- Closes the terminal box on top of a servo motor, and comes off for wiring.
- Datum: middle of the box rim's front edge, x to the rear in the rim's plane. The rim falls 10° toward the rear; the lid's top is to lie level.
- Rim: 186 × 160 mm, 20 mm corners, with lugs for M6 screws at (7, ±85) and (190, 0).
- A foam gasket, 2 mm thick, lies on the rim. It must be squeezed to 1.25 mm and no further; its screw holes are 10 mm.
- Three live 400 V studs end 8 mm below the rim's plane at x = 127, up to 26 mm off centre. Stiff supply cables loop over them and want 15 mm above that plane.
- IP65, factory floor, earthed through its screws.
- 300 a year.

A level top over a sloping rim makes a wedge-shaped dome, deepest at the rear, just where the cables need room. That form suits a sand casting in aluminium A356, and 300 a year pay for a simple pattern.

The plate is 5 mm thick and overlaps the rim by 2.5 mm. The dome is 173 × 145 mm at its base, with 4 mm taken off inside for the wall. Its ceiling stands about 24 mm above the joint face over the studs. The sides lean 23° and the rear 31°, so the pattern draws easily.

The joint face is milled round three lands, 9.5 mm across and 1.25 mm high, one at each screw. They meet the rim metal to metal, which sets the gasket's squeeze and spares the plate from bending under the screws. The screw holes are 6.6 mm.

The model, in build123d:

```python
"""Lid. Its joint face is z = 0, 1.25 above the rim's plane; the lands reach down to the rim."""

import math
from build123d import *

CLEAR = {2.5: 2.7, 3: 3.4, 4: 4.5, 5: 5.5, 6: 6.6, 8: 9, 10: 11}
CAST_R = 2
DRAFT = 1.5
GASKET_GAP = 1.25
LAND_D = 9.5
RIM_SLOPE = 10
RIM_L = 186
RIM_W = 160
RIM_R = 20
LUG_R = 7
LID_SCREWS = ((7, 85), (7, -85), (190, 0))
LID_T, LID_LIP, LID_WALL = 5, 2.5, 4
DOME_FRONT, DOME_L, DOME_W, DOME_R, DOME_LOW, DOME_EDGE = 8, 173, 145, 18, 7, 3
DOME_SIDE_LEAN, DOME_REAR_LEAN = 23, 31


def tan(degrees):
    return math.tan(math.radians(degrees))


def broken(points):
    """The corners of a profile; (r, z, c) has its corner chamfered by c."""
    corners = []
    for before, point, after in zip([points[-1], *points], points, [*points[1:], points[0]]):
        for other in (before, after) if len(point) > 2 else ():
            share = point[2] / math.dist(point[:2], other[:2])
            corners.append(tuple(a + (b - a) * share for a, b in zip(point[:2], other)))
        corners += [point] * (len(point) == 2)
    return corners


def outline(points, radii=None, plane=Plane.XY):
    """A closed sketch through points; radii rounds corners, as {corner: radius}."""
    corners = broken(points)
    clockwise = sum((b[0] - a[0]) * (b[1] + a[1]) for a, b in zip(corners, [*corners[1:], corners[0]])) > 0
    with BuildSketch(plane) as sketch:
        Polygon(*corners[::-1 if clockwise else 1], align=None)
        for corner, radius in (radii or {}).items():
            fillet(sketch.vertices().sort_by_distance((*corner, 0))[0], radius)
    return sketch.sketch


def section(points, radii=None):
    """Half of a round piece, (r, z), to revolve about z."""
    return outline(points, radii, Plane.XZ)


def hole(*steps):
    """A stepped hole down from the origin: (diameter, depth), widest first."""
    points, top = [(0, 0)], 0
    for d, depth in steps:
        points += [(d / 2, -top), (d / 2, -depth)]
        top = depth
    with BuildPart() as part:
        revolve(section([*points, (0, -top)]))
    return part.part


def from_rear(z, points):
    return [Location((x, y, z)) for x, y in points]


def rounded(x0, x1, width, radius, plane):
    with BuildSketch(plane) as sketch:
        with Locations(((x0 + x1) / 2, 0)):
            RectangleRounded(x1 - x0, width, radius)
    return sketch.sketch


def lug_outlines(grow=0, plane=Plane.XY):
    """The three screw lugs on the box's rim."""
    (u, v), _, (rear, _) = LID_SCREWS
    r, side, lugs = LUG_R + grow, RIM_W / 2 + grow, []
    for way in (1, -1):
        tip, back = (u - r, way * (v + r)), (u + r - 2, way * (v + r))
        lugs.append(outline([(u - r, way * (side - RIM_R)), tip, back, (u + 3 * r, way * (side - 1)), (u + 3 * r, way * (side - RIM_R))], {tip: r - 0.5, back: r - 0.5}, plane))
    tip = (rear + r + 1, 0)
    return [*lugs, outline([(RIM_L - 6, -6 * r), tip, (RIM_L - 6, 6 * r)], {tip: 2 * r}, plane)]


def rim_outline(grow=0):
    with BuildSketch() as sketch:
        add(rounded(-grow, RIM_L + grow, RIM_W + 2 * grow, RIM_R + grow, Plane.XY))
        add(lug_outlines(grow))
    return sketch.sketch


def dome_outline(inset, z):
    side, rear = [inset + (z - LID_T) * tan(lean) for lean in (DOME_SIDE_LEAN, DOME_REAR_LEAN)]
    return rounded(DOME_FRONT + side, DOME_FRONT + DOME_L - rear, DOME_W - 2 * side, DOME_R - inset - (z - LID_T) / 8, Plane.XY.offset(z))


def dome(inset, base):
    """The lid's crown, or with an inset the room under it; its top lies level on the sloping rim."""
    with BuildPart() as part:
        loft([dome_outline(inset, z) for z in (base, 50)], ruled=True)
        top = Plane((DOME_FRONT, 0, DOME_LOW - inset), x_dir=(1, 0, 0)).rotated((0, -RIM_SLOPE, 0))
        split(bisect_by=top, keep=Keep.BOTTOM)
        fillet(part.faces().sort_by(Axis(top.origin, top.z_dir))[-1].edges(), DOME_EDGE)
    return part.part


def lid_outside(stock=0):
    with BuildPart() as part:
        extrude(Pos(Z=-stock) * rim_outline(LID_LIP), LID_T + stock, taper=DRAFT)
        add(dome(0, 1))
        fillet(part.faces().filter_by(Plane.XY).sort_by(Axis.Z)[-1].inner_wires()[0].edges(), CAST_R)
    return part.part


with BuildPart() as part:
    add(lid_outside())
    add(dome(LID_WALL, -3), mode=Mode.SUBTRACT)
    with Locations(*LID_SCREWS):
        Cylinder(LAND_D / 2, GASKET_GAP, align=(Align.CENTER, Align.CENTER, Align.MAX))
    with Locations(*from_rear(LID_T, LID_SCREWS)):
        add(hole((CLEAR[6], LID_T + GASKET_GAP)), mode=Mode.SUBTRACT)

result = part.part
```
